We need the middle housing of a small servo motor, 77 mm between its seams. It holds the wound stator and carries its heat away. Take the front seam as zero.

The stator stack is 38.09 mm across and sits from 13 to 58.5 mm; it must stay tight with the housing at 90 °C. A 2 mm key at 330° stands 1 mm out of it. The front flange enters with a 36.94 mm spigot, 1.85 mm long. The rear housing has a 40 mm recess, 2.4 mm deep. Four M3 tie bolts pass on a 24.6 × 37 mm pattern. At each seam a 3 mm dowel stands 4 mm out at (19.5, 12).

M5 screws on a 43 mm square, with 8.5 mm heads, are driven past the outside from behind. Seven leads, up to 1.5 mm thick, leave at the top behind 68 mm through a rubber bush. An earth screw M3 goes beside them. Yearly need: 4,000.

The section hardly changes over 77 mm, so I extrude it in 6063-T6, which also conducts heat well. The profile is 45 mm square with its corners cut back 7 mm, which clears the M5 heads along the whole length. The tie-bolt holes, 3.4 mm, and the keyway come with the extrusion and need no deep drilling.

One chucking bores 38 mm from the rear and leaves 37 mm at the front, so the stack stops on a 0.5 mm step at 13 mm. The stack is 0.09 mm oversize; heated to 180 °C the bore grows 0.14 mm and slips over it. The rear spigot, 39.94 mm, is turned in the same chucking.

The lead exit is a slot 11 mm across and 6 mm along, centred at 72 mm. The earth thread is at 63 mm, 7 mm to the side. Dowel holes are 3.1 mm, easy on the pins.

The part in build123d (millimetres):

```python
"""Stator housing. The front seam is z = 0 and the top is +y; STACK_AT, EXIT_AT and EARTH_AT count from the front flange's mounting face, FLANGE_T ahead of that seam."""

import math
from build123d import *

TOP = 90
M3 = 3
M3_CLEAR = 3.4
LEAD_IN = 0.4
FLANGE_T = 10
FRONT_SPIGOT_D, SPIGOT_PLAY = 37, 0.06
TIE_X = 12.3
TIE_Y = 18.5
BODY, RELIEF, RELIEF_R, EDGE_R = 45, 15.5, 3.5, 1.5
HOUSING_L = 77
REAR_SPIGOT_D, REAR_SPIGOT_L = 40, 2
EXIT_AT, EXIT_L, EXIT_W = 82, 11, 6
EARTH_AT = 73
EARTH_SIDE = 7
DOWEL_SPOT = (19.5, 12)
DOWEL_HOLE = 3.1
DOWEL_ROOM = 5
KEY_ANGLE = 330
KEYWAY_W = 2.3
KEYWAY_FLOOR = 20.4
KEYWAY_R = 0.4
STATOR_D = 38
STATOR_BORE = 21
STACK_AT = 23


def polar(radius, angle):
    return radius * math.cos(math.radians(angle)), radius * math.sin(math.radians(angle))


def corners(x, y):
    return [(x, y), (-x, y), (-x, -y), (x, -y)]


def radial(angle, radius, z):
    """The plane that looks outward at this place."""
    return Plane((*polar(radius, angle), z), x_dir=(0, 0, 1), z_dir=(*polar(1, angle), 0))


def four_fold(eighth):
    """A whole outline from the (x, y, radius) corners that lie between the x axis and the diagonal."""
    quarter = eighth + [(y, x, r) for x, y, r in reversed(eighth) if x != y]
    return [(x * c - y * s, x * s + y * c, r) for c, s in ((1, 0), (0, 1), (-1, 0), (0, -1)) for x, y, r in quarter]


def outline(points):
    """A sketch through (x, y) or (x, y, radius) corners."""
    with BuildSketch(mode=Mode.PRIVATE) as sketch:
        Polygon(*[p[:2] for p in points], align=None)
        for radius in sorted({p[2] for p in points if len(p) > 2 and p[2]}):
            spots = [p[:2] for p in points if len(p) > 2 and p[2] == radius]
            fillet([v for v in sketch.vertices() if any(math.dist((v.X, v.Y), s) < 1e-6 for s in spots)], radius)
    return sketch.sketch


def half_section(points):
    """A sketch to revolve about z, through (diameter, z) or (diameter, z, radius) corners."""
    return Plane.XZ * outline([(p[0] / 2, *p[1:]) for p in points])


def body_outline(square, edge=EDGE_R):
    grow = (square - BODY) / 2
    return four_fold([(square / 2, RELIEF + grow, edge), (RELIEF + grow, RELIEF + grow, RELIEF_R - grow)])


SWING = 80  # clears the corners of every housing
HOUSING_END = HOUSING_L + REAR_SPIGOT_L
HOUSING_SPIGOT = [(REAR_SPIGOT_D - SPIGOT_PLAY - 0.6, HOUSING_END), (REAR_SPIGOT_D - SPIGOT_PLAY, HOUSING_END - 0.3), (REAR_SPIGOT_D - SPIGOT_PLAY, HOUSING_L)]
HOUSING_BORE = [(STATOR_D + 0.6, HOUSING_END), (STATOR_D, HOUSING_END - 0.3), (STATOR_D, STACK_AT - FLANGE_T), (FRONT_SPIGOT_D, STACK_AT - FLANGE_T), (FRONT_SPIGOT_D, LEAD_IN), (FRONT_SPIGOT_D + 2 * LEAD_IN, 0)]
PROFILE_HOLES = corners(TIE_X, TIE_Y) + corners(TIE_Y, TIE_X)[1:3]  # two of them only save metal


def keyway():
    """Extruded with the profile, in a solid lobe."""
    half = KEYWAY_W / 2
    return outline([(STATOR_BORE / 2, -half), (KEYWAY_FLOOR, -half, KEYWAY_R), (KEYWAY_FLOOR, half, KEYWAY_R), (STATOR_BORE / 2, half)]).rotate(Axis.Z, KEY_ANGLE)


with BuildPart() as housing:
    with BuildSketch():
        add(outline(body_outline(BODY)))
        with Locations(*PROFILE_HOLES):
            Circle(M3_CLEAR / 2, mode=Mode.SUBTRACT)
        add(keyway(), mode=Mode.SUBTRACT)
    extrude(amount=HOUSING_END)
    revolve(half_section([(SWING, 0), (SWING, HOUSING_L), *HOUSING_SPIGOT[::-1], *HOUSING_BORE]), Axis.Z, mode=Mode.INTERSECT)
    with BuildSketch(radial(TOP, BODY / 2, EXIT_AT - FLANGE_T)):
        SlotOverall(EXIT_L, EXIT_W, rotation=90)
    extrude(amount=-BODY / 4, mode=Mode.SUBTRACT)
    with Locations(radial(TOP, BODY / 2, EARTH_AT - FLANGE_T)), Locations((0, EARTH_SIDE)):
        Hole(M3 / 2, BODY / 4)
    with Locations((*DOWEL_SPOT, 0), (*DOWEL_SPOT, HOUSING_L)):
        Cylinder(DOWEL_HOLE / 2, 2 * DOWEL_ROOM, mode=Mode.SUBTRACT)

result = housing.part
```
